Driven through a cup by an outer ring magnet at about 2,670 rpm, anticlockwise seen from the inlet, this pump wheel must give 1.4 m of head at shut-off and pass 20 L/min of water, glycol or dilute cleaner at 0 to 75 °C. It encloses a ferrite ring, 27 mm outside and 22 mm long, slipping at 0.18 N·m, with two opposite 3 × 1.5 mm keyways in its 16 mm bore; forwards from the ring's back, a four-finned 10.2 mm bush spans 5 to 37.5 mm, floating 0.5 mm each way between 10 mm washers. The cup is 31.6 mm inside at its floor, at −2.5 mm, and 32.2 mm at its mouth, at 28 mm, with a 10.4 mm boss; the chamber is 44 mm across at its ceiling, at 51 mm, where inlet webs form a cone from 10.6 mm across at 40.5 mm to 24 mm; yearly need, 20,000.

Head sets the diameter: at 2,670 rpm, 40 mm gives a tip speed of 5.6 m/s, and u²/2g gives 1.6 m; 37.5 mm would only just reach 1.4 m.

The six swept-back vanes are open in front, so a plain core can form them. They stand 15.5 mm high, 1 mm from the ceiling at full forward float. Their inner corners clear the webs by about 2 mm.

PP withstands the liquids and is injection moulded over bush and magnet, sealing the ferrite in. The skin round it is 1.4 mm, which leaves 0.9 mm to the cup at its narrowest. Plastic fills the keyways: at slip, 0.18 N·m / 8.75 mm = 21 N, shared by two keys.

Between can and disc a 14.4 mm neck is about 2 mm thick round the bush; at the can's diameter, nearly 10 mm would sink. The bush stands 1.5 mm proud at each end, so only it meets the washers.

CAD program (CadQuery, mm):

```python
"""Impeller. Moulded over the bush and the magnet, which it shuts in and keys.

z runs forwards from the back of the can, 1.5 mm behind the ring magnet's back.
"""

from math import cos, radians, sin, sqrt, tan
import cadquery as cq

DRAFT, LONG_DRAFT = 1, 0.6
CASING_AT = 33
EYE_R = 11.5
HUB_Z = 17.5
CUP_AT = 30
CUP_DEPTH = 21.5
SPINDLE_FLAT_L = 7
WASHER_T = 1.5
END_FLOAT = 1
IMPELLER_AT, IMPELLER_D, SHROUD_Z, SHROUD_T, VANES, VANE_H, VANE_T, IMPELLER_HUB_H = 9.5, 40, 33.5, 2, 6, 15.5, 2, 2
CAN_R, CAP_T, NECK_R, RECESS_R, KEY_W, KEY_H = 14.9, 1.5, 7.2, 6, 3, 1.5
BUSH_R, BUSH_PROUD, FINS, FIN_T, FIN_L, FIN_PLAY, FIN_STEP = 5.1, 1.5, 4, 1.5, 13, 0.02, 1.5
DRIVEN_D = 27
DRIVEN_BORE = 16
DRIVEN_L = 22
MAGNET_TO = CAP_T + DRIVEN_L
REAR_WASHER_AT = CUP_AT - CUP_DEPTH + SPINDLE_FLAT_L - WASHER_T
FRONT_WASHER_AT = CASING_AT + HUB_Z - WASHER_T
BUSH_FROM = REAR_WASHER_AT + WASHER_T + END_FLOAT / 2 - IMPELLER_AT
BUSH_TO = FRONT_WASHER_AT - END_FLOAT / 2 - IMPELLER_AT


def lean(depth, angle=LONG_DRAFT):
    return depth * tan(radians(angle))


def outline(*points):
    """A closed figure through (u, v) or (u, v, corner radius); on XZ it is a half section to revolve."""
    corners = [p[:2] for p in points]
    figure = cq.Sketch().polygon(corners + corners[:1])
    for p in points:
        if len(p) == 3:
            figure = figure.reset().vertices(cq.selectors.NearestToPointSelector((p[0], p[1], 0))).fillet(p[2])
    return figure.reset()


def turned(*points):
    return cq.Workplane("XZ").placeSketch(outline(*points)).revolve(360, (0, 0, 0), (0, 1, 0))


def make_bush_sleeve():
    return turned((0, BUSH_FROM), (BUSH_R - lean(MAGNET_TO - BUSH_FROM), BUSH_FROM), (BUSH_R, MAGNET_TO), (BUSH_R - lean(BUSH_TO - MAGNET_TO), BUSH_TO), (0, BUSH_TO))


def make_impeller_bush():
    """The outside of the bush, as the moulding closes on it."""
    seat_r, shoulder_r = DRIVEN_BORE / 2 - FIN_PLAY, DRIVEN_BORE / 2 + FIN_STEP
    # fins centre the magnet, and their shoulders square it
    fins = cq.Workplane("XY", origin=(0, 0, MAGNET_TO)).polarArray(shoulder_r / 2 + 1, 0, 360, FINS).rect(shoulder_r - 2, FIN_T).extrude(-FIN_L, taper=LONG_DRAFT)
    shoulders = cq.Workplane("XY", origin=(0, 0, MAGNET_TO)).polarArray(shoulder_r / 2 + 1, 0, 360, FINS).rect(shoulder_r - 2, FIN_T).extrude(FIN_STEP, taper=DRAFT)
    seat = cq.Workplane("XY").circle(seat_r).extrude(MAGNET_TO)
    return fins.intersect(seat).union(shoulders).union(make_bush_sleeve())


def make_driven_magnet():
    # two opposite keyways keep it in balance
    keys = (
        cq.Workplane("XY")
        .rect(DRIVEN_BORE + 2 * KEY_H, KEY_W)
        .extrude(DRIVEN_L)
        .edges("|Z")
        .fillet(0.5)
        .rotate((0, 0, 0), (0, 0, 1), 180 / FINS)
    )
    return cq.Workplane("XY").circle(DRIVEN_D / 2).circle(DRIVEN_BORE / 2).extrude(DRIVEN_L).cut(keys)


def vane_section(z, thickness, camber_r=16):
    """A round-ended slot along the camber, which is swept back from the way it turns."""
    half, reach = thickness / 2, IMPELLER_D / 2 - VANE_T / 2 - 0.1
    start = cq.Vector(9, 0, 0)
    end = cq.Vector(reach * cos(radians(-35)), reach * sin(radians(-35)), 0)
    chord = end - start
    left = cq.Vector(-chord.y, chord.x, 0).normalized()
    centre = (start + end) * 0.5 - left * sqrt(camber_r**2 - (chord.Length / 2) ** 2)

    def beside(point, offset):
        p = centre + (point - centre).normalized() * (camber_r + offset)
        return (p.x, p.y)

    return (
        cq.Workplane("XY", origin=(0, 0, z))
        .moveTo(*beside(start, half))
        .radiusArc(beside(end, half), camber_r + half)
        .tangentArcPoint(beside(end, -half), relative=False)
        .radiusArc(beside(start, -half), -(camber_r - half))
        .tangentArcPoint(beside(start, half), relative=False)
        .close()
        .val()
    )


deck, hub, can = SHROUD_Z + SHROUD_T, SHROUD_Z + SHROUD_T + IMPELLER_HUB_H, MAGNET_TO + CAP_T
eye = cq.Solid.makeCone(EYE_R - 4, EYE_R + 2, VANE_H - 5, pnt=cq.Vector(0, 0, deck + 5))
vane = cq.Workplane(
    obj=cq.Solid.makeLoft([vane_section(deck, VANE_T), vane_section(deck + VANE_H, VANE_T - 2 * lean(VANE_H, DRAFT))])
).cut(cq.Workplane(obj=eye))  # the eye clears the inlet webs

impeller = turned((RECESS_R + 0.2, 0), (CAN_R, 0), (CAN_R, can, 0.8), (NECK_R, can + 2, 1), (NECK_R, SHROUD_Z - 0.5, 1), (IMPELLER_D / 2, SHROUD_Z), (IMPELLER_D / 2, deck),
                  (NECK_R - 0.3, deck, 0.8), (NECK_R - 0.7, hub), (BUSH_R - 0.5, hub), (BUSH_R - 0.5, BUSH_FROM + BUSH_PROUD), (RECESS_R, BUSH_FROM + BUSH_PROUD, 0.4))
for i in range(VANES):
    impeller = impeller.union(vane.rotate((0, 0, 0), (0, 0, 1), i * 360 / VANES))
impeller = impeller.cut(make_impeller_bush())
impeller = impeller.cut(make_driven_magnet().translate((0, 0, CAP_T)))

result = impeller
```
